Nose of a flooded underwater motor. Datum: its seam with the can, on the axis, plus towards the nose.

- Can: 36 mm bore, 40 mm outside.
- Front bearing 11 × 4 mm, front face at −1.5, with a 0.75 mm spring ahead of it. Water must get past it.
- Shaft bush: 5.95 mm spigot, 2.2 mm long, shoulder at +2, top at +15.8.
- Ring board below: 17.6 mm bore, solder joints up to −3.4.
- Three terminals, 2.5 mm across, at 11.2 mm radius, 90°, 150° and 270°, up to +10.8. Wires are soldered to them from the front; resin is then poured through to the winding.
- Locating key at 0°, 3 mm wide, 15.8 to 17.6 mm radius, top at −2.
- Cable, 7.5 ±0.2 mm, at 0°, +7.5; O-ring 7 × 1.5; crimp sleeve 9.4 mm across.
- Mounting screw M4 at 180°, +4, 6 mm deep; guard screws M3 at ±60°, +6.5.
- 45 N axially; salt water; 2,000 a year.

The nose has to be a bearing housing and an open soldering pot at once. I turn it from 6061-T6 bar, with spigot, bearing seat and bush seat in one chucking so that they share an axis, then mill the rest and anodise it.

A boss 16 mm across passes through the board's bore and holds the bearing. A slot 13.5 mm long and 2.5 mm wide crosses its seat and gives the water a way round. Above the floor, a well 28 mm across, widening to 28.5 mm near the rim, leaves room for the iron. Four 5 mm windows go through the floor: three give each terminal 1.25 mm of resin all round, and the fourth helps the pour down.

Three lugs stand into the well behind the tapped holes. The M4 hole is drilled 8.2 mm deep and still has 1 mm of metal ahead of it, so no thread opens into the resin. The cable's hole is 7.8 mm, which the sleeve can't pass; the 9.8 mm bore behind it squeezes the O-ring by 23%.

The part in CadQuery (millimetres):

```python
"""Cap. z = 0 is the seam."""

import math
import cadquery as cq

CASE_D = 40
CAN_L = 48
CAP_L = 16
NOSE_R = 8.5  # the shoulder runs out at the rim of the resin well
RIM_D = 29
SEAM = 0.2  # chamfer on each side of the joint
LEAD_IN = 0.3
CAN_BORE = 36
SPIGOT_D = CAN_BORE - 0.08  # anodising and bond line
SPIGOT_BORE = 33
SPIGOT_L = 3.5
ROOF = -1.5  # over the board
BOSS_D = 16  # holds the front bearing; the potting plug seals on its face
BOSS_L = 7
BYPASS = (13.5, 2.5, 0.5)  # length, width and depth beyond the seat of the slot that leads water past the front bearing
KEY_SLOT_W = 3.2  # in the spigot, for the board carrier's key
WINDOW_ANGLES = (90, 150, 210, 270)  # the terminals rise through three; the resin runs down through all
WINDOW_D = 5
WELL_D = 28.5  # resin well
WELL_FLOOR = 2
BAY_D = 28  # the well's lower part, between three lugs
LUG_TIP = 10.4  # from the axis; the lugs keep the tapped holes blind
LUG_R = 5
LUG_ROOT_R = 3
LUG_TOP = 9.5
PAD_ANGLES = (-60, 60)  # sunk mounting pads
PAD_W = 6
PAD_DEPTH = 1
PAD_FROM = 1.5
PAD_CORNER = 0.8  # left by the cutter
PAD_HOLE = 6.5
PAD_THREAD = (3, 2.5, 5.5, 6.5)  # thread, core, tapped depth, drilled depth
MOUNT_ANGLE = 180  # the M4 mounting screw
MOUNT_AT = 4
MOUNT_THREAD = (4, 3.3, 7.1, 8.2)
CABLE_HOLE_D = 7.8  # passes a jacket of 7.5 +-0.2
CABLE_AT = 7.5
CABLE_SINK = 0.5  # lead-in
GLAND_D = 9.8  # bored behind the cable's hole: squeezes the O-ring by 23%
GLAND_X = (12.8, 17.8)
BUSH_SEAT_D = 6
SHEET_PITCH = 0.36  # stacking factor 0.97
SHEETS = 75
STACK_L = SHEETS * SHEET_PITCH
STACK_Z = 11
KEY_R = 17.3
TERMINAL_R = 11.2
ROTOR_L = 28
BEARING_D = 11
BEARING_W = 4
BEARING_SEAT_D = BEARING_D + 0.025  # H7 once anodised
WAVE_SPRING = (9.2, 10.6, 0.75)  # bore, outside, fitted height; 2.5 free, 10 N. Thrust astern closes it after 0.15, the end play
COLLAR_L = 4
NOSE_FROM = CAP_L - math.sqrt(NOSE_R**2 - (NOSE_R - (CASE_D - RIM_D) / 2) ** 2)
STACK_MID_Z = STACK_Z + STACK_L / 2
ROTOR_Z = STACK_MID_Z - ROTOR_L / 2
COLLAR_Z = ROTOR_Z + ROTOR_L
FRONT_BEARING_Z = COLLAR_Z + COLLAR_L
FRONT_SEAT = FRONT_BEARING_Z + BEARING_W + WAVE_SPRING[2] - CAN_L


def polar(radius, angle, z):
    return cq.Vector(radius * math.cos(math.radians(angle)), radius * math.sin(math.radians(angle)), z)


def radial_plane(radius, angle, z):
    """Faces outward at that place; its y runs along the shaft."""
    return cq.Plane(polar(radius, angle, z), xDir=polar(1, angle + 90, 0), normal=polar(1, angle, 0))


def rim(part, diameter, z):
    """The circular edge of that diameter about the axis, at that height."""
    return [e for e in part.edges("%CIRCLE").vals() if abs(e.radius() - diameter / 2) < 1e-4 and (e.arcCenter() - cq.Vector(0, 0, z)).Length < 1e-4]


def ring_of(radius, angles, z=0):
    return [polar(radius, angle, z) for angle in angles]


def bay_outline():
    """The well's lower part, seen along the shaft."""
    return (
        cq.Sketch()
        .circle(BAY_D / 2)
        .push(ring_of(LUG_TIP + LUG_R, (*PAD_ANGLES, MOUNT_ANGLE)))
        .circle(LUG_R, mode="s")
        .reset()
        .vertices()
        .filter(lambda v: abs(v.Center().y) > 1e-4)
        .fillet(LUG_ROOT_R)
        .reset()
    )


# turned shape, with the bearing's seat and the upper part of the well
cap = (
    cq.Workplane("XZ")
    .polyline([
        (BUSH_SEAT_D / 2, LUG_TOP), (BUSH_SEAT_D / 2, FRONT_SEAT), (BEARING_SEAT_D / 2, FRONT_SEAT), (BEARING_SEAT_D / 2, -BOSS_L),
        (BOSS_D / 2, -BOSS_L), (BOSS_D / 2, ROOF), (SPIGOT_BORE / 2, ROOF), (SPIGOT_BORE / 2, -SPIGOT_L),
        (SPIGOT_D / 2, -SPIGOT_L), (SPIGOT_D / 2, 0), (CASE_D / 2, 0),
    ])
    .lineTo(CASE_D / 2, NOSE_FROM)
    .tangentArcPoint((RIM_D / 2, CAP_L), relative=False)
    .lineTo(WELL_D / 2, CAP_L)
    .lineTo(WELL_D / 2, LUG_TOP)
    .close()
    .revolve(360, (0, 0, 0), (0, 1, 0))
)
cap = cap.newObject(rim(cap, CASE_D, 0)).chamfer(SEAM)

cap = cap.cut(cq.Workplane("XY", origin=(0, 0, WELL_FLOOR)).placeSketch(bay_outline()).extrude(CAP_L))
cap = cap.newObject(
    rim(cap, SPIGOT_D, -SPIGOT_L) + rim(cap, BOSS_D, -BOSS_L) + rim(cap, BEARING_SEAT_D, -BOSS_L) + rim(cap, BUSH_SEAT_D, WELL_FLOOR)
).chamfer(LEAD_IN)

bypass = cq.Workplane("XY", origin=(0, 0, FRONT_SEAT + BYPASS[2])).slot2D(*BYPASS[:2], 90).extrude(-BOSS_L)
key_slot = cq.Workplane("XY", origin=(KEY_R, 0, ROOF)).rect(KEY_SLOT_W, KEY_SLOT_W).extrude(-SPIGOT_L)
windows = (
    cq.Workplane("XY", origin=(0, 0, ROOF))
    .pushPoints(ring_of(TERMINAL_R, WINDOW_ANGLES))
    .circle(WINDOW_D / 2)
    .extrude(WELL_FLOOR - ROOF)
)
cap = cap.cut(bypass).cut(key_slot).cut(windows)

for angle in PAD_ANGLES:
    pad = (
        cq.Workplane(radial_plane(CASE_D / 2 - PAD_DEPTH, angle, PAD_FROM + CAP_L / 2))
        .rect(PAD_W, CAP_L)
        .extrude(2 * PAD_DEPTH)
        .edges(cq.selectors.ParallelDirSelector(polar(1, angle, 0)))
        .fillet(PAD_CORNER)
    )
    cap = cap.cut(pad)

tapped = [(CASE_D / 2 - PAD_DEPTH, angle, PAD_HOLE, PAD_THREAD) for angle in PAD_ANGLES]
for mouth, angle, z, (thread, core, tapped_depth, drilled_depth) in (*tapped, (CASE_D / 2, MOUNT_ANGLE, MOUNT_AT, MOUNT_THREAD)):
    for diameter, depth in ((core, drilled_depth), (thread, tapped_depth)):
        cap = cap.cut(cq.Workplane(radial_plane(mouth - depth, angle, z)).circle(diameter / 2).extrude(depth + 2 * PAD_DEPTH))

# the cable's hole with its lead-in, and the gland behind it
cable_hole = (
    cq.Workplane("XZ", origin=(0, 0, CABLE_AT))
    .polyline([
        (GLAND_X[0], 0), (GLAND_X[0], GLAND_D / 2), (GLAND_X[1], GLAND_D / 2), (GLAND_X[1], CABLE_HOLE_D / 2),
        (CASE_D / 2 - CABLE_SINK, CABLE_HOLE_D / 2), (CASE_D / 2 + CABLE_SINK, CABLE_HOLE_D / 2 + 2 * CABLE_SINK), (CASE_D / 2 + CABLE_SINK, 0),
    ])
    .close()
    .revolve(360, (0, 0, 0), (1, 0, 0))
)
cap = cap.cut(cable_hole)

result = cap
```
